- A plain band that closes the front or rear of an indoor robot's skirt and takes light knocks.
- Datum: top face and end edge of the 8 mm main plate.
- The band hides the plate's edge and may stand out at most 20 mm from it.
- Corner covers on both sides leave 412 mm between them.
- A light tube sits behind, from 10 to 24 mm above the datum, its front in line with the plate's edge. Its upper part must shine over the band.
- Safety beams pass 37 mm above the datum.
- Support: three ABS blocks, 30 mm wide and 10 mm high, standing on the plate at the middle and 120 mm to each side. They are bonded to the band's back.
- 5 to 40 °C.
- 1,000 a year, with about 1,500 euros for tooling.

The tooling money rules out a steel injection mould but covers a vacuum-forming tool. ABS forms easily, takes knocks and bonds to the plastic blocks with solvent cement.

The cover is a shallow dish, 406 mm long, 32 mm high and 14 mm deep, with 3 mm walls. It leaves 3 mm to each corner cover. Over 35 °C it grows by about 1.3 mm, so the gaps never close.

It reaches from 13 mm below the datum to 19 mm above. That hides the plate's edge, lets the top 5 mm of the light show and stays 18 mm under the beams. With its face 15 mm out from the plate, the 14 mm deep rim ends 1 mm short of the edge.

The sides have 3° of draft to leave the tool. Edges of 6 mm and corners of 9 mm keep the sheet from thinning there. Behind the face enough flat height remains for the 10 mm blocks.

The model, in OpenSCAD:

```openscad
// End cover. x runs along the band, y up from its lower edge, which lies 13 below the datum,
// and z outward from its rim, which lies 1 outside the plate's edge.
// BAND_Z0 and BAND_Z1 are heights above the floor; the plate's top is at 163.

$fn = 96;

WIDTH = 580;
DRAFT = 3;
COVER_T = 3;
COVER_DEPTH = 14;
COVER_EDGE_R = 6;
COVER_CORNER_R = 9;
SEAM = 3;
BAND_Z0 = 150;
BAND_Z1 = 182;
CORNER_SIZE = 84;

eps = 0.01;
arc_steps = 24;

length = WIDTH - 2 * (CORNER_SIZE + SEAM);
height = BAND_Z1 - BAND_Z0;

// One corner, turned about its own axis: drafted side, then the rounded edge.
module cover_corner(inset, below) {
    corner_r = COVER_CORNER_R - inset;
    depth = COVER_DEPTH - inset;
    edge_r = COVER_EDGE_R - inset;
    arc_z = depth - edge_r;
    arc_x = corner_r - arc_z * tan(DRAFT) - edge_r / cos(DRAFT);

    rotate_extrude()
        polygon(concat(
            [[0, -below], [corner_r + below * tan(DRAFT), -below]],
            [for (i = [0 : arc_steps])
                let (a = DRAFT + (90 - DRAFT) * i / arc_steps)
                [arc_x + edge_r * cos(a), arc_z + edge_r * sin(a)]],
            [[0, depth]]
        ));
}

// A skirt cover as a solid with its rim on z = 0; with an inset, the room inside it.
module cover_body(inset = 0, below = 0) {
    hull()
        for (x = [-length / 2 + COVER_CORNER_R, length / 2 - COVER_CORNER_R],
             y = [COVER_CORNER_R, height - COVER_CORNER_R])
            translate([x, y, 0])
                cover_corner(inset, below);
}

difference() {
    cover_body();
    cover_body(COVER_T, eps);
}
```
